Each retracting leg of a drone turns on a 4.96 mm hardened steel pin, through 66° in about 3 s. The leg's tongue is 11 mm thick with a 7 mm hole, and sits in a fork slot 13 mm wide. A pair of identical bearings, one pressed in from each face, must guide the leg on the pin and keep the tongue off the fork's cheeks. In a 3 g landing the pair takes 360 N across the pin, plus a tipping moment of 9.6 N m because the brace pushes 21 mm to one side. Dust and damp grass are normal, and nobody will oil it. Four per aircraft makes 2,000 a year.

Phosphor bronze runs on hardened steel at this slow, occasional swing and does not rust. The bush is a simple turned part.

The body is 5 mm long, so two of them leave 1 mm between their ends in the 11 mm tongue. At 7.03 mm outside it presses into the 7 mm hole, with a tapered lead to start it straight. The bore is 5 mm, which gives up to 0.04 mm of play on the pin; pressing in takes some of it.

The flange is 10 mm across and 0.9 mm thick. Two flanges and the tongue make 12.8 mm, leaving 0.2 mm in the slot for free turning.

Tipping is the hard case. With bearing centres about 6.9 mm apart, one bush takes up to 9,600 / 6.9 + 180 = 1,570 N, or 53 MPa over its 5 × 5.9 mm bore. That is a rare peak at standstill and should be confirmed by a drop test.

CAD program (FreeCAD, mm):

```python
"""Pivot bush."""

import FreeCAD as App
import Part
from FreeCAD import Vector

PIN_D = 5
BUSH_D = 7
BUSH_FLANGE = 0.9
BUSH_PROFILE = [(PIN_D / 2, -5), (BUSH_D / 2 - 0.3, -5), (BUSH_D / 2 + 0.015, -4.4), (BUSH_D / 2 + 0.015, 0), (5, 0), (5, BUSH_FLANGE), (PIN_D / 2, BUSH_FLANGE)]


def turned(profile):
    """A round piece from its half section (radius, z)."""
    points = [Vector(r, 0, z) for r, z in profile]
    face = Part.Face(Part.makePolygon(points + points[:1]))
    return face.revolve(Vector(0, 0, 0), Vector(0, 0, 1), 360)


result = turned(BUSH_PROFILE)
Part.show(result)
```
